Twenty lids a year are needed to frame the touch screen on a prosthetic forearm and cover the computer beneath, which together give off up to 7 W. In mm from the middle of the case's underside, it stands on the forearm's flat between two low steps 91.6 apart in x, with no wall along its sides, round a floor 87.2 x 58.2 with M2.5 threads at z 3.4 (x -23.2 and 27 at -y, x -23.2 and 10 at +y); the display, 83 x 55, tops out at z 31.1 and shows 74 x 48 centred at x -2. Ports overhang the board from z 9.9: at +x, Ethernet 16 x 13.5 at y -17.8 and USB 13.2 x 15.4 at y 1 and 19; at -y, power, HDMI and audio at x -32.7, -11.3 and 10.2, up to 6.2 high; a card 11 wide at -x. Two stick holders peg into the +y wall at x -31 and 19.5, z 7.9 and 23.9, with 3 mm pegs.

The ports overhang the board, so a lid with closed port holes could not go on. Every notch is open at the rim instead, and the lid drops straight down over ports, supply plug and card. The USB notches are widened to 15 mm for the plugs' heads.

It is PETG, printed face down, so the visible frame forms on the bed. Walls are 1.8 mm and the outside 91 x 62 mm, which leaves 0.3 mm at each end between the steps. The roof is 1.6 mm thick and ends 0.1 mm above the display. Its top edge has a 0.6 mm chamfer.

For the 7 W there are ten vents, 2 mm wide and 9 mm high, in the upper part of one side wall, where warm air collects and splashes from above don't fall straight in.

Countersunk screws lie flush in the sides. Four 3.4 mm holes take the stick holders' pegs.

The model, in build123d:

```python
"""Case lid. White frame round the screen; its notches are open at the rim, so that it goes down over the ports, the supply plug and the boot card."""

import math
from collections import namedtuple
from build123d import *

CUT = Mode.SUBTRACT
Y = (0, 1, 0)
Z = (0, 0, 1)
Hole = namedtuple("Hole", "at along d depth")
CASE_X, CASE, CASE_Z, CASE_TOP, CASE_WALL = 110, (91, 62), 72.6, 105.4, 1.8
SCREEN_X, SCREEN = 108, (74, 48)
COMPUTER_X = 109.2
COMPUTER_Z = 81
LID_SCREWS, LID_SCREW_Z = [(-23.2, -1), (27, -1), (-23.2, 1), (10, 1)], 3.4     # x and side; on the stick's side they stand between its bands
ETHERNET, USB_PORTS = (-17.75, 16, 13.5, 21, 2), [(1, 13.2, 15.4, 17.3, 2), (19, 13.2, 15.4, 17.3, 2)]
POWER_PORT, HDMI, AUDIO = (-31.9, 7.6, 2.8, 5.6, 1), (-10.5, 15, 6.2, 11.5, 1.5), (11, 7, 6, 15, 2.5)
CARD = (11, 1.3, 2.5)
COMPUTER_THICK = 1.5
STICK_AT = (113.05, 40.3, 88.5)
BAND_X = (79, 129.5)
BAND_PEGS = (-8, 8)


def facing(at, z_dir, x_dir=None):
    return Location(Plane(origin=at, x_dir=x_dir, z_dir=z_dir))


def outline(*corners):
    """A polygon; a third number rounds that corner."""
    points, ends = [Vector(c[0], c[1]) for c in corners], []
    for k, corner in enumerate(corners):
        here, r = points[k], corner[2] if len(corner) > 2 else 0
        a, b = (points[k - 1] - here).normalized(), (points[(k + 1) % len(points)] - here).normalized()
        half = math.radians(a.get_angle(b)) / 2
        ends.append((here + a * (r / math.tan(half)), here + (a + b).normalized() * (r / math.sin(half) - r), here + b * (r / math.tan(half))) if r else (here,))
    edges = []
    for end, following in zip(ends, ends[1:] + ends[:1]):
        if len(end) > 1:
            edges.append(Edge.make_three_point_arc(*end))
        edges.append(Edge.make_line(end[-1], following[0]))
    return Face(Wire(edges))


def rect(u0, u1, v0, v1, r=0, below=None):
    low = r if below is None else below
    return outline((u0, v0, low), (u1, v0, low), (u1, v1, r), (u0, v1, r))


def panel(size, r=0, u=0, v=0, grow=0):
    return rect(u - size[0] / 2 - grow, u + size[0] / 2 + grow, v - size[1] / 2 - grow, v + size[1] / 2 + grow, r)


def along_y(sketch, y0, y1, mode=Mode.ADD):
    """Extrudes a sketch drawn in x and z."""
    return extrude(Plane.XZ.offset(-y0) * sketch, y1 - y0, Y, mode=mode)


def along_z(sketch, z0, z1, mode=Mode.ADD):
    return extrude(Plane.XY.offset(z0) * sketch, z1 - z0, Z, mode=mode)


def block(x0, x1, y0, y1, z0, z1, mode=Mode.ADD, at=Location()):
    return extrude(at * Pos(0, 0, z0) * rect(x0, x1, y0, y1), z1 - z0, Plane(at).z_dir, mode=mode)


def turn_z(*profile, mode=Mode.ADD, at=Location()):
    """Revolves corners (r, z) about z."""
    return revolve(at * (Plane.XZ * outline(*profile)), Axis.Z.located(at), mode=mode)


def drill(holes):
    add([Solid.make_cylinder(h.d / 2, h.depth, Plane(origin=h.at, z_dir=h.along)) for h in holes], mode=CUT)


def countersink(d, at):
    """Seat and clearance for an ISO 10642 screw whose head lies flush at that place."""
    turn_z((0, 0.5), (1.12 * d, 0.5), (1.12 * d, 0), (0.54 * d, -0.58 * d), (0.54 * d, -3), (0, -3), mode=CUT, at=at)


def cross_hole(p, d, y0, y1):
    return Hole((p[0], y0, p[1]), Y, d, y1 - y0)


COMPUTER_U, COMPUTER_W = COMPUTER_X - CASE_X, COMPUTER_Z - CASE_Z
CASE_HEIGHT = CASE_TOP - CASE_Z


def port_notch(port, width=0):
    """From, to and top of the notch in the lid that passes over one of the computer's ports."""
    half = max(port[1], width) / 2 + 0.5
    return port[0] - half, port[0] + half, COMPUTER_W + COMPUTER_THICK + max(port[2], 4) + 0.5


with BuildPart() as p:
    along_z(panel(CASE, 3.5), 0, CASE_HEIGHT)
    chamfer(p.edges().group_by(Axis.Z)[-1], 0.6)
    along_z(panel(CASE, 1.7, grow=-CASE_WALL), 0, CASE_HEIGHT - 1.6, CUT)
    along_z(panel(SCREEN, 0, SCREEN_X - CASE_X), 0, CASE_HEIGHT, CUT)
    for y0, y1, top in (port_notch(ETHERNET), *(port_notch(port, 14) for port in USB_PORTS)):
        block(40, 50, y0, y1, 0, top, CUT)
    for u0, u1, top in (port_notch(POWER_PORT, 9), port_notch(HDMI), port_notch(AUDIO)):
        block(COMPUTER_U + u0, COMPUTER_U + u1, -35, -25, 0, top, CUT)
    block(-50, -40, -CARD[0] / 2 - 1.5, CARD[0] / 2 + 1.5, 0, COMPUTER_W + 2, CUT)
    for x in range(-27, 28, 6):                                                        # vents
        along_y(rect(x - 1, x + 1, 19, 28, 0.9), -35, -25, CUT)
    for x, side in LID_SCREWS:
        countersink(2.5, facing((x, side * CASE[1] / 2, LID_SCREW_Z), (0, side, 0)))
    drill([cross_hole((x - CASE_X, STICK_AT[2] - CASE_Z + z), 3.4, 25, 35) for x in BAND_X for z in BAND_PEGS])

result = p.part
```
